A diesel engine draws about 0.15 m³/s of air through a door, and this part covers the door's opening to keep leaves and fingers out. From the part's centre, six M5 screws sit at ±74 mm across and at 118 mm up, level and 118 mm down. Behind it the air cleaner's sealed mouth, 128 mm wide and 116 high, is centred 55 mm below that same point. A 12 mm ball must not pass, the air may lose up to 2 kPa here, and rain and road dirt strike the outside. One is needed for each of 40 machines a year.

Only holes in front of the mouth pass air, so all 72 lie there: nine across and eight down, on a 14.5 mm pitch. The field is 126 mm wide and 111.5 high and fits the 128 × 116 mm mouth with every hole open. The plate above it stays closed.

Holes of 10 mm stop the ball and leave 4.5 mm of metal between them. Their 5,650 mm² gives 0.15 / 0.00565 = 27 m/s. With the jets narrowing to about 65%, the loss is near 1 kPa, within the limit but worth measuring on the engine.

The plate is 2 mm stainless 304, because paint would soon chip at so many edges. It is laser-cut flat, 175 × 264 mm with 18 mm corners, which takes in all six screws. The laser leaves sharp edges on the outline and the holes, and these can cut a hand that pushes the door or wipes off leaves, so the outer face's edges are brushed back by 0.3 mm. There the holes widen to 10.6 mm, with 3.9 mm of metal between them; they stay 10 mm at their narrowest.

CAD program (CadQuery, mm):

```python
"""Vent plate."""

import cadquery as cq

CLEAR = {3: 3.4, 4: 4.5, 5: 5.5, 6: 6.6, 8: 9, 10: 11, 12: 13.5, 16: 17.5}
EDGE_BREAK = 0.3  # brushed onto the outer face's edges, which a hand meets
SKIN = 2
VENT = (175, 264)
VENT_HOLE = 10
VENT_PITCH = 14.5
VENT_SCREWS = [(u, v) for u in (-74, 74) for v in (-118, 0, 118)]

field = [((i - 4) * VENT_PITCH, -5 - j * VENT_PITCH) for i in range(9) for j in range(8)]

vent = (
    cq.Workplane("XY")
    .box(*VENT, SKIN)
    .edges("|Z")
    .fillet(18)
    .faces(">Z")
    .workplane(origin=(0, 0, 0))
    .pushPoints(field)
    .hole(VENT_HOLE)
    .pushPoints(VENT_SCREWS)
    .hole(CLEAR[5])
    .faces(">Z")
    .edges()
    .chamfer(EDGE_BREAK)  # the outer face is on top
)

result = vent
```
